Two of the four rotors on a small quadcopter turn anticlockwise seen from above, and this is their propeller. Datum: the motor's seat face, on its axis.

- Diameter: 63.5 mm. The battery's side is 35.5 mm from the axis.
- Shaft: 1.5 mm, hardened, standing 3.4 mm above the seat. The seat also has two M2 threads, 2.5 mm to either side.
- Thrust: about 0.9 N at 38,500 rpm from no more than 6 mN m; 1.2 N on a full battery.
- The motor can peak at 10 mN m and reaches 55,500 rpm unloaded.
- Must go on and off in the field with simple tools, and must survive light strikes on grass.
- Outdoors, with a warm shaft.
- 10,000 a year.

For 0.9 N the air passes the disc at about 11 m/s, while the blade at three quarters of its radius moves at 96 m/s. The inflow takes 6 degrees, so I set the blade at 11 there, with 4% camber and a round nose. Three blades up to 9 mm wide share the load.

Polycarbonate bends before it breaks. At 38,500 rpm the tip runs at 128 m/s, which pulls the root with about 10 MPa. The blades thin from 1.3 mm at the hub to 1.0 at the tip, as thin as this mould fills; thinner ones would lift better.

Four crush ribs grip the shaft. Their crests leave 1.4 mm, and the 1.5 mm shaft sizes them as it goes in, over a length of 2.8 mm. They stand at 45 degrees to the two 2.2 mm screw holes, because only 0.55 mm of hub is left between hole and bore. Those holes allow screws if the grip proves short at 10 mN m.

The model, in build123d:

```python
"""Propeller CCW."""

from build123d import *

ON_FLOOR = (Align.CENTER, Align.CENTER, Align.MIN)
M2_CLEAR = 2.2
SHAFT_D = 1.5
MOUNT_PITCH = 5  # T-mount: two M2, 5 apart, beside the 1.5 shaft
HUB_D, HUB_H, HUB_STRAIGHT, HUB_DRAFT = 8.9, 4.5, 2.4, 1
HUB_BORE, HUB_GRIP, HUB_LEAD_IN = SHAFT_D - 0.1, 2.8, 0.3  # push-on seat for the 1.5 shaft, between the ribs' crests, pin-gauged to +-0.05
HUB_RIBS, HUB_RIB_W, HUB_RIB_ANGLE, HUB_FLUTE_D = 4, 0.2, 45, SHAFT_D + 0.2  # half-round crush ribs, which the shaft sizes as it goes in
HUB_MOUTH, HUB_HOLE = SHAFT_D + 0.1, M2_CLEAR
BLADES, BLADE_ANGLE, BLADE_ROOT_R = 3, 31, 0.3
BLADE_CAMBER, BLADE_LAND = 0.04, 0.3  # round nose and thin tail; the outer blade is as thin as polycarbonate fills in this mould
BLADE = [  # radius; leading edge across, up; trailing edge across, up; thickness
    (2.5, 3.0, 3.6, -2.6, 1.2, 1.4),
    (7, 3.4, 3.5, -4.2, 1.0, 1.2),
    (11, 4.1, 3.4, -4.7, 1.0, 1.2),
    (15, 4.4, 3.2, -4.5, 1.2, 1.2),
    (20, 4.3, 2.9, -3.7, 1.3, 1.1),
    (25, 3.2, 2.6, -3.2, 1.4, 1.1),
    (28.5, 2.1, 2.3, -3.0, 1.5, 1.1),
    (30.6, 1.1, 2.1, -3.0, 1.5, 1.1),
    (31.6, 0.0, 1.9, -3.0, 1.5, 1.0)]
AEROFOIL = [(0, 0), (0.03, 0.55), (0.1, 0.9), (0.3, 1), (0.6, 1), (0.85, 0.75), (1, 0)]  # share of the chord, share of the thickness


def blade_point(station, s, off=0):
    """A point on a blade's section at a share of its chord, off its camber line."""
    radius, lead_y, lead_z, trail_y, trail_z, _ = station
    chord = lead_y - trail_y
    return Vector(radius, lead_y - s * chord, lead_z + s * (trail_z - lead_z) + 4 * BLADE_CAMBER * chord * s * (1 - s) + off)


def blade_curve(station, side):
    """A section's back (side 1) or its face (-1)."""
    points = [blade_point(station, s, side * (BLADE_LAND + share * (station[-1] - BLADE_LAND)) / 2) for s, share in AEROFOIL]
    return Edge.make_spline(points, parameters=[s ** 0.7 for s, _ in AEROFOIL])


def blade_section(station):
    back, face = blade_curve(station, 1), blade_curve(station, -1)
    return Face(Wire([back, Edge.make_line(back @ 1, face @ 1), face, Edge.make_line(face @ 0, back @ 0)]))


with BuildPart(mode=Mode.PRIVATE) as blade:
    loft([blade_section(station) for station in BLADE])
with BuildPart() as propeller:
    Cylinder(HUB_D / 2, HUB_STRAIGHT, align=ON_FLOOR)
    extrude(propeller.faces().sort_by(Axis.Z)[-1], HUB_H - HUB_STRAIGHT, taper=HUB_DRAFT)
    with PolarLocations(0, BLADES, BLADE_ANGLE):
        add(blade.part)
    fillet(propeller.edges(Select.NEW), BLADE_ROOT_R)
    with BuildSketch():  # the shaft's seat
        Circle(HUB_FLUTE_D / 2)
        with PolarLocations(HUB_BORE / 2, HUB_RIBS, HUB_RIB_ANGLE):
            SlotOverall(HUB_FLUTE_D, HUB_RIB_W, align=(Align.MIN, Align.CENTER), mode=Mode.SUBTRACT)
    extrude(amount=HUB_LEAD_IN + HUB_GRIP, mode=Mode.SUBTRACT)
    Cone(HUB_BORE / 2 + HUB_LEAD_IN, HUB_BORE / 2, HUB_LEAD_IN, align=ON_FLOOR, mode=Mode.SUBTRACT)
    with Locations((0, 0, HUB_LEAD_IN + HUB_GRIP)):
        Cylinder(HUB_MOUTH / 2, HUB_H, align=ON_FLOOR, mode=Mode.SUBTRACT)
    with GridLocations(MOUNT_PITCH, 0, 2, 1):
        Hole(HUB_HOLE / 2)

result = propeller.part
```
